A burette's pinch valve is worked by a thumb button that slides in a channel 15.3 × 8.3 mm at its inner end and slightly wider at its mouth. Distances are from the axis of a fixed 3 mm cross pin. The channel's mouth is 10.5 mm in front and its end 15.3 mm behind. A silicone hose, 4 mm bore and 6 mm outside, runs down through the button just behind the pin and is pinched against it. Released, the button must close the hose but leave at least 1.4 mm for its two walls; pressed 5 mm, it must free it. A 6 mm spring, seated 26.1 mm behind the pin, pushes it out with 12 to 18 N. The thumb may press with 25 N. A screw's pad also swings about the pin, across the button's face, 21.7 mm away, and must not open the valve. The button must not fall out when the hose is removed. 5,000 a year.

The button slides dry under load thousands of times, so it is acetal, moulded 15 × 8 mm for 0.3 mm of play at the channel's inner end.

A 10 mm wide window passes the hose. At its back stands a flat pinch ridge with a rounded lower edge. With the button pressed 5 mm, ridge and pin are 6.4 mm apart, which frees the 6 mm hose. A cross slot takes the pin, and its rear end meets the pin when 1.4 mm is left between pin and ridge. The same slot keeps the button in when there is no hose.

The front face is curved at 21 mm radius about the pin's place with the valve shut, so the pad passes with 0.7 mm to spare. A round pocket in the back seats the spring.

The head is cored from below to even out the walls. The mould's joint lies above the pinch, so one core forms the ridge without flash.

CAD program (build123d, mm):

```python
"""Button, drawn as pressed 5 mm. The fixed pin's axis is at x = PIN_X, z = 0, so the origin is 6 mm behind it; the thumb is toward -X, and Z is up."""

from build123d import *

DRAFT = 0.6
PLAY = 0.3
PIN_X = -6
PIN_D = 3
HOSE_D = 6
HOSE_BORE = 4
BUTTON_FRONT, BUTTON_W, BUTTON_H, PANEL_L, PANEL_W = -22, 15, 8, 7.4, 11.4
BUTTON_BACK, BUTTON_WALL, WINDOW_W, STROKE, OVERTRAVEL = 8.8, 2, 10, 5, 0.5
RIDGE_X = PIN_X + PIN_D / 2 + 0.7 * (HOSE_D - HOSE_BORE) + STROKE  # the spring shuts the hose to about 0.85 of two walls, short of the stop at 0.7
RIDGE_TOP = 2
SPRING_X = 5.1
POCKET_D = 6.6


def slot_core(reach=1):
    # The pin's slot through the button; its rear end keeps the ridge from cutting the hose, and the button in
    front, back = PIN_X - OVERTRAVEL - 0.5, PIN_X + STROKE - PLAY / 2
    with BuildPart() as core:
        with BuildSketch(Plane.XZ), Locations(((front + back) / 2, 0)):
            SlotCenterToCenter(back - front, PIN_D + PLAY)
        extrude(amount=BUTTON_W / 2 + reach, both=True)
    return core.part


def head_core():
    # The hollows under the button's head and beside the spring
    with BuildPart() as core:
        with BuildSketch(Plane.XY.offset(-BUTTON_H / 2)):
            with Locations((BUTTON_FRONT + BUTTON_WALL, 0)):
                RectangleRounded(8.5, BUTTON_W - 2 * BUTTON_WALL, 1, align=(Align.MIN, Align.CENTER))
            with Locations((SPRING_X + 1.6, 0)), GridLocations(1, WINDOW_W + 0.4, 1, 2):
                Circle(1.1)
        extrude(amount=BUTTON_H - BUTTON_WALL - 0.2, taper=1)
    return core.part


def pocket_core(reach=1):
    # The spring's pocket in the button
    with BuildPart() as core:
        with BuildSketch(Plane.YZ.offset(SPRING_X)):
            Circle(POCKET_D / 2 - 0.1)
        extrude(amount=BUTTON_BACK + reach - SPRING_X, taper=-DRAFT)
    return core.part


def window_core():
    # The button's window for the hose, with the flat-topped pinch ridge at its back
    half, front = BUTTON_H / 2, PIN_X - 3.5
    with BuildPart() as core:
        with BuildSketch(Plane.XZ) as section:
            Polygon((front - 0.1, -half), (RIDGE_X + 2.6, -half), (RIDGE_X, -1), (RIDGE_X, RIDGE_TOP), (RIDGE_X + 0.2, RIDGE_TOP + 0.6), (RIDGE_X + 2.6, half),
                    (front - 0.1, half), (front, RIDGE_TOP), align=None)
            fillet(section.vertices().sort_by_distance((RIDGE_X, -1, 0))[0], 1.5)
        extrude(amount=WINDOW_W, both=True)
        with BuildSketch(Plane.XY.offset(RIDGE_TOP)):
            Rectangle(-2 * BUTTON_FRONT, WINDOW_W)
        extrude(amount=BUTTON_H, both=True, taper=-DRAFT, mode=Mode.INTERSECT)
    return core.part


half, pivot = BUTTON_H / 2, PIN_X + STROKE
with BuildPart() as button:
    with BuildSketch(), Locations((BUTTON_FRONT - 0.1, 0)):
        RectangleRounded(BUTTON_BACK - BUTTON_FRONT + 0.1, BUTTON_W, 1.5, align=(Align.MIN, Align.CENTER))
    extrude(amount=half, both=True, taper=DRAFT)
    fillet(button.edges().group_by(Axis.Z)[-1] + button.edges().group_by(Axis.Z)[0], 0.4)
    # With the valve shut its face is curved about the pin, so that the pad swings past without opening it
    with BuildSketch(Plane.XZ), Locations((pivot, 0)):
        Circle(pivot - BUTTON_FRONT)
    extrude(amount=BUTTON_W, both=True, mode=Mode.INTERSECT)
    # Sunk panel on top
    with BuildSketch(Plane.XY.offset(half)), Locations((BUTTON_FRONT + 1.5, 0)):
        Rectangle(PANEL_L, PANEL_W, align=(Align.MIN, Align.CENTER))
    extrude(amount=-0.4, mode=Mode.SUBTRACT)
    add([window_core(), slot_core(), head_core(), pocket_core()], mode=Mode.SUBTRACT)

result = button.part
```
